Four joints of our trainer are read by a magnetic angle chip that looks at a magnet on the end of the turning shaft. The shafts are hardenable stainless steel, which is magnetic and would draw the field away from the chip. Design one piece that carries the magnet on all four.

The magnet is a disc, 6 mm across and 2.5 mm thick. Every shaft end has a flat-bottomed hole of 11 mm diameter on its axis. The holes differ in depth: 6.5 mm on two shafts, 3.7 and 2.2 mm on the others. In each case the magnet's outer face must lie 8.5 mm from the hole's floor. The tightest opening round the outer end is 12 mm. There is no load but the magnet's own pull, yet it must never slip round, or the angle is lost. 800 a year.

The holder has to be non-magnetic and keep its distance from the steel, so it is a plain aluminium plug, turned from bar. Since all four holes ask for the same 8.5 mm from floor to magnet face, one length serves every shaft; only the part that stands out differs.

The outside is 10.95 mm, a close fit in the 11 mm hole that still leaves a film for adhesive, and it passes the 12 mm opening. Gluing holds it against turning without a key or a screw, which suits a part without load. Chamfers of 0.3 mm help it in.

The magnet is glued into a pocket 6.1 mm wide and 2.5 mm deep, flush with the end. That leaves 6 mm of aluminium between magnet and shaft behind it and 2.4 mm round its side.

The model, in CadQuery:

```python
"""Magnet holder. Keeps the magnet's field out of the steel shaft.

z = 0 is the outer end, flush with the magnet's face; the hole's floor lies at z = -8.5.
"""

import cadquery as cq

MAGNET_T = 2.5
HOLDER = (11, 8.5)

holder = (
    cq.Workplane("XY")
    .circle((HOLDER[0] - 0.05) / 2)
    .extrude(-HOLDER[1])
    .edges("%CIRCLE")
    .chamfer(0.3)
    .faces(">Z")
    .workplane()
    .hole(6.1, MAGNET_T)
)

result = holder
```
